The upper half of an aircraft's rainproof skin. Datum: the aircraft's middle on the seam with the lower half; x aft, y right, z up, in mm.

- M3 posts, tops at z 48.5: (-86, ±101), (112, ±101).
- Battery, lifted out upward: 180 x 130, corners R8, at the datum; M4 posts at (0, ±86), catch screws at ±(12.5, -86 ± 5.5).
- Parachute launcher, from above: 74 x 120, corners R20, at (143, 0); M4 posts at (143, ±68).
- Six 38 mm arm sockets leave along the seam. Their collars are centred at (0, ±240), (-208, ±120) and (174, ±201); the first four point away from the datum, the rear pair 16° outward from x.
- Parachute slings rise at (-147, ±85) and (106, ±181), in grommets for 12 mm holes; the launcher's lead likewise at (160, 86).
- Antenna foot: 8 mm cable bore at (0, -209), screws at (±9.2, -209).
- Nose truss: 2.9 mm screws at (-191, ±53, 10).
- Frame and posts carry the flight loads.
- 100 a year.

This is a large, thin cover that leaves the flight loads to the frame, needed 100 times a year. Vacuum forming 1.5 mm PC-ABS needs only one single-sided tool.

The shape must leave that tool. The main sides lean 3 mm in 39, the two rear wings 2 mm in 31, and the half-sleeves round the arm sockets have 3° of draft. Edges are rounded, 12 mm on the body and 6 mm on the wings, so the sheet is not drawn over sharp corners.

The roof lies 50 mm above the seam, which puts its underside on the posts at 48.5 mm. Screws there clamp sheet to metal.

Openings are routed after forming. The battery's is 184 x 134 mm, 2 mm clear all round for a pack lowered by hand. The launcher's is 75 x 121 mm, only 0.5 mm clear, as it is screwed in once. The sleeves end 10 mm short of the collars' middles, so an arm comes off without moving the shell.

CAD program (build123d, mm):

```python
"""Upper shell."""

import functools
import math
from build123d import *

M3_HOLE = 3.4
M4_HOLE = 4.5
MOTOR_CIRCLE, ARM_REACH, DIHEDRAL, REAR_HEADING = 1200, 360, 3.5, 16
ROTORS = {
    "rear right": (30, REAR_HEADING, 92, 1),
    "right": (90, 90, 25, -1),
    "front right": (150, 150, 156, 1),
    "front left": (210, 210, 77, -1),
    "left": (270, 270, 130, 1),
    "rear left": (330, -REAR_HEADING, 31, -1),
}
SIDE_ARMS, CORNER_ARMS = (1, 4), (0, 2, 3, 5)
Z_BELLY = 260
SHELL_WALL = 1.5
Z_SEAM = 331
PLATE, PLATE_GAP, LOWER_POST, UPPER_POST = 1.5, 45, 40, 30
Z_LOWER = Z_BELLY + SHELL_WALL + LOWER_POST
Z_FLOOR = Z_LOWER + PLATE
Z_MID, Z_UPPER = Z_FLOOR + PLATE_GAP / 2, Z_FLOOR + PLATE_GAP
Z_DECK = Z_UPPER + PLATE
Z_TOP = Z_DECK + UPPER_POST + SHELL_WALL
TUB = [(-191, -84), (-153, -151), (150, -151), (182, -122), (212, -60)]
TUB_ROWS = {-1: [(Z_SEAM, 0), (292, 3), (Z_BELLY, 27)], 1: [(Z_SEAM, 0), (370, 3), (Z_TOP, 24)]}
Z_WING = 291
WING = [(42, -118), (42, -153), (64, -204), (151, -229), (169, -166), (174, -118)]
WING_ROWS = {-1: [(Z_SEAM, 0), (Z_WING, 2.5)], 1: [(Z_SEAM, 0), (362, 2)]}
TUB_R, WING_R, DRAFT = 12, 6, 3
SPOUT_MOUTH, SPOUT_R = -10, 28  # the sleeves round the sockets have draft toward the seam
SPOUT_ROOT = {"short": (-48, 29), "long": (-100, 31)}  # how far in from the collar, and the radius there
STATIONS = [(x, y) for x in (-86, 112) for y in (-101, 101)]
GRIP = {"short": 70, "long": 124}  # from the collar in to midway between the two clamps
RING_SCREW = 9.2
HOLD_L = 370
HOLD_WALL = 2
HULL_L = HOLD_L - 2 * HOLD_WALL
DOOR_GAP = 0.3
DOOR_LATCH_Z = 235
BUTTON_RISE = 4.5
BUTTON_PLAY = 0.3
BUTTON_WASHER = 0.8
SEAT_SCREWS = [(-5.5, -12.5), (5.5, -12.5)]
PACK_L = 180
PACK_W = 130
PACK_R = 8
PACK_WINDOW = (PACK_L + 4, PACK_W + 4, PACK_R + 2)
PACK_BUTTON_Y = 86
CHUTE_X = 143
CHUTE_PLAN = (74, 120, 20)
CHUTE_EAR_Y = 68
SHELL_GROMMET = (12, 8)
CHUTE_LEAD = (160, 86)
TRUSS_SCREW_Y = 53
TRUSS_SCREW_Z = (313, 341)
MAST_AT = -31
KEY_THREAD = 8
CUT = Mode.SUBTRACT
SLOPE = math.tan(math.radians(DIHEDRAL))


def seat(point, way=(0, 0, 1)):
    """A place at the point whose z axis points that way."""
    return Location(Plane(origin=point, z_dir=way))


def kind(k):
    return "long" if k in SIDE_ARMS else "short"


def root(k):
    """The middle of arm k's collar, x level along the arm."""
    bearing, heading = list(ROTORS.values())[k][:2]
    level = Z_MID + GRIP[kind(k)] * SLOPE
    return Rot(0, 0, bearing) * Pos(MOTOR_CIRCLE / 2, 0, level) * Rot(0, 0, heading - bearing) * Pos(-ARM_REACH, 0, 0)


def at_level(k, z):
    return Pos(0, 0, z - root(k).position.Z) * root(k)


def clamp(k):
    return at_level(k, Z_MID) * Pos(-GRIP[kind(k)], 0, 0)


def where(place, x=0, y=0, z=0):
    return tuple((place * Pos(x, y, z)).position)


def both(points):
    return [(x, side * y) for x, y in points for side in (-1, 1)]


def grown(plan, by):
    """A rounded rectangle's length, width and radius, so much larger all round."""
    return plan[0] + 2 * by, plan[1] + 2 * by, plan[2] + by


def mirrored(points):
    return [(x, -y) for x, y in reversed(points)]


ARMS = range(len(ROTORS))
CHUTE_SCREWS = both([(CHUTE_X, CHUTE_EAR_Y)])
PACK_BUTTONS = both([(0, PACK_BUTTON_Y)])
SLINGS = [where(clamp(k))[:2] for k in CORNER_ARMS]
TRUSS_SCREWS = [(side * TRUSS_SCREW_Y, z) for z in TRUSS_SCREW_Z for side in (-1, 1)]
DOOR_X = HULL_L / 2 + DOOR_GAP
DOOR_BUTTON = Pos(DOOR_X + HOLD_WALL + BUTTON_PLAY - BUTTON_RISE - BUTTON_WASHER, 0, DOOR_LATCH_Z) * Rot(0, 90, 0)
BUTTONS = [Pos(x, y, Z_TOP) * Rot(0, 0, -math.copysign(90, y)) for x, y in PACK_BUTTONS] + [DOOR_BUTTON]
SEAT_SCREW_SPOTS = [where(place, x, y)[:2] for place in BUTTONS[:2] for x, y in SEAT_SCREWS]


def inset(points, by):
    """An anticlockwise outline with every side moved inward."""
    moved = []
    for a, b, c in zip(points[-1:] + points, points, points[1:] + points[:1]):
        u, v = (Vector(b) - Vector(a)).normalized(), (Vector(c) - Vector(b)).normalized()
        mitre = Vector(-u.Y - v.Y, u.X + v.X) / (1 + u.dot(v))
        moved.append((b[0] + mitre.X * by, b[1] + mitre.Y * by))
    return moved


def faceted(plan, rows, side, wall, radius):
    """A drafted body with rounded edges on one side of the seam, reaching 10 past it; with wall, the room inside."""
    (z0, i0), (z1, i1) = rows[:2]
    line = [(-i, side * z) for z, i in [(z0 - side * 10, i0 - (i1 - i0) * 10 / abs(z1 - z0)), *rows[1:]]]
    line = inset([(-200, line[0][1]), *line, (-200, line[-1][1])], wall)[1:-1]
    rings = [[(x, y, side * h) for x, y in inset(plan, -i)] for i, h in line]
    facets = [[a[k - 1], a[k], b[k], b[k - 1]] for a, b in zip(rings, rings[1:]) for k in range(len(plan))]
    solid = Solid(Shell([Face(Wire.make_polygon(f)) for f in (rings[0], *facets, rings[-1])])).fix()
    return solid.fillet(radius - wall, [e for e in solid.edges() if abs(e.center().Z - rings[0][0][2]) > 1])


def spout(length, side, wall):
    """Half of the sleeve round an arm socket, x along the arm; the room inside runs on past the mouth to a drafted end."""
    rim = math.radians(DRAFT)

    def half_round(x, r, lean=0):
        y, z, foot = r * math.cos(rim), r * math.sin(rim), (r + 7 * math.sin(rim)) / math.cos(rim)
        a, b, c, d, e = [(x - lean * h, w, side * h) for w, h in ((foot, -7), (y, z), (0, r), (-y, z), (-foot, -7))]
        return Wire([Edge.make_line(a, b), Edge.make_three_point_arc(b, c, d), Edge.make_line(d, e), Edge.make_line(e, a)])

    x, r = SPOUT_ROOT[length]
    mouth = half_round(SPOUT_MOUTH + 4, SPOUT_R - wall, 0.07) if wall else half_round(SPOUT_MOUTH, SPOUT_R)
    return Solid.make_loft([half_round(x, r - wall), mouth], ruled=True)


@functools.cache
def skin(side, wall=0, past=0):
    """The body below (-1) or above (1) the seam, about the middle of the seam."""
    with BuildPart() as body:
        add(faceted(TUB + mirrored(TUB), TUB_ROWS[side], side, wall, TUB_R))
        for plan in (WING, mirrored(WING)):
            add(faceted(plan, WING_ROWS[side], side, wall, WING_R))
        for k in ARMS:
            add(at_level(k, Z_SEAM) * spout(kind(k), side, wall))
        split(bisect_by=Plane.XY.offset(Z_SEAM - side * past), keep=Keep.TOP if side > 0 else Keep.BOTTOM)
    return Pos(0, 0, -Z_SEAM) * body.part


SIDE_RING_SCREWS = [(MAST_AT, side * RING_SCREW) for side in (-1, 1)]


def top_windows():
    """For battery and parachute."""
    with BuildSketch() as windows:
        RectangleRounded(*PACK_WINDOW)
        with Locations((CHUTE_X, 0)):
            RectangleRounded(*grown(CHUTE_PLAN, 0.5))
    return windows.sketch


def upper_shell_holes():
    screws = STATIONS + SEAT_SCREW_SPOTS + [where(root(4), x, y)[:2] for x, y in SIDE_RING_SCREWS]
    return [(M3_HOLE, screws), (M4_HOLE, PACK_BUTTONS + CHUTE_SCREWS), (KEY_THREAD + 0.5, [where(root(4), MAST_AT)[:2]]), (SHELL_GROMMET[0], [*SLINGS, CHUTE_LEAD])]


with BuildPart() as shell:
    add(skin(1))
    add(skin(1, SHELL_WALL, 3), mode=CUT)
    with BuildSketch():
        for d, spots in upper_shell_holes():
            with Locations(spots):
                Circle(d / 2)
        add(top_windows())
    extrude(amount=Z_TOP - Z_SEAM + 1, mode=CUT)
    with Locations([seat((TUB[0][0], y, z - Z_SEAM), (1, 0, 0)) for y, z in TRUSS_SCREWS[2:]]):
        Cylinder(M3_HOLE / 2, 12, mode=CUT)

result = shell.part
```
